- Purpose: holds the adjustable stop, and the spring detent, that set a swivelling polishing head upright.
- Datum: z = 0 at the underside of the strap that carries the part, x = 0 on the strap's centre line, y rearward from midway between the arm's pivots.
- Strap: 12 wide, ends at y = 41, with an M3 clearance hole at y = 37.
- Arm: flat rear face at y = 30.
- Head's stop bar: top at z = −21, underside at −29, end face at x = −5 with its edges chamfered 1.5 above and 1.2 below, y 36 to 50. It swings away downward.
- Stop screw: M4, vertical, at y = 46, lockable.
- Detent: M8 × 16 ball plunger along x at y = 45, z = −29.6, acting on the bar's end.
- Load: 50 N up on the stop screw, 30 N along the plunger.
- Oily dust. Yearly need: 300.

Two threads must sit accurately round one bar: the stop above it and the plunger beside its end. One milled piece of 6061 holds both. The loads of 50 and 30 N are light for it.

The body is 11 mm wide and 20 mm high, which ends it 1 mm above the bar and gives the M4 stop screw 20 mm of thread. An M3 cross hole 4 mm below the top takes a locking screw.

A leg, 14 mm thick along the plunger, hangs beside the bar down to z = −36. Its face stands 0.5 mm clear of the bar's end, so the bar swings past freely.

One M3 screw is enough to hold the lug. Its front face lies flat on the arm's rear face and keeps it from turning. The inside corners have a 3.2 mm radius for a 6 mm cutter.

The part in CadQuery (millimetres):

```python
"""Stop lug."""

import cadquery as cq

PITCH = {2: 0.4, 2.5: 0.45, 3: 0.5, 4: 0.7, 5: 0.8, 6: 1, 8: 1.25}
SMALL_R = 3.2
TOWER = (-30, 39, 30, 33)
DECK_T = 31
STRAP_T = 8
LUG_SCREW_Y = 37
STOP_Y = 46
LUG = (11, 21.5, 20)
LUG_LOCK = 4
LUG_LEG = (14, 14, 36)
DETENT = (45, -6.6)
DETENT_BODY = (8, 16)

STRAP_SEAT = DECK_T - STRAP_T


def blind_tap(at, m, depth):
    """The cutter of a blind tapped hole that runs down from this point."""
    core = (m - PITCH[m]) / 2
    drilled = depth + 3 * PITCH[m]
    return (
        cq.Workplane("XZ", origin=at)
        .polyline([
            (0, 0), (m / 2, 0), (m / 2, -depth),
            (core, -depth), (core, -drilled), (0, -drilled - 0.3 * 2 * core),
        ])
        .close()
        .revolve(360, (0, 0, 0), (0, 1, 0))
    )


def make_stop_lug():
    """Hangs under the strap and carries the stop screw. The ball plunger in its leg holds the head's stop bar against that screw."""
    (wide, long, high), (leg, top, foot) = LUG, LUG_LEG
    left, rear = -wide / 2, TOWER[2] + long

    lug = (
        cq.Workplane("XZ", origin=(0, rear, 0))
        .polyline([
            (left, 0), (-left, 0), (-left, -high), (left, -high),
            (left, -foot), (left - leg, -foot), (left - leg, -top), (left, -top),
        ])
        .close()
        .extrude(long)
        .edges("|Y")
        .edges(cq.selectors.BoxSelector((left - 1, TOWER[2], -high - 1), (left + 1, rear, -top + 1)))
        .fillet(SMALL_R)
    )

    # the rear corners, rounded above the leg
    rounded = (
        cq.Workplane("XY", origin=(0, TOWER[2], SMALL_R - top))
        .box(wide, long, top - SMALL_R, centered=(True, False, False))
        .edges("|Z")
        .fillet(4)
    )
    corners = (
        cq.Workplane("XY", origin=(0, rear - 4, SMALL_R - top))
        .box(wide, 4, top - SMALL_R, centered=(True, False, False))
        .cut(rounded)
    )

    strap_screw = blind_tap((0, LUG_SCREW_Y, 0), 3, 7)
    stop_screw = cq.Workplane("XY", origin=(0, STOP_Y, 0)).circle(4 / 2).extrude(-high)
    # from inside the stop screw's hole out through the side
    lock_screw = cq.Workplane("ZY", origin=(-1, STOP_Y, -LUG_LOCK)).circle(3 / 2).extrude(wide / 2 - 1 + 0.01)
    plunger = (
        cq.Workplane("ZY", origin=(left, DETENT[0], DETENT[1] - STRAP_SEAT))
        .circle(DETENT_BODY[0] / 2)
        .extrude(leg)
    )
    return lug.cut(corners).cut(strap_screw).cut(stop_screw).cut(lock_screw).cut(plunger)


result = make_stop_lug()
```
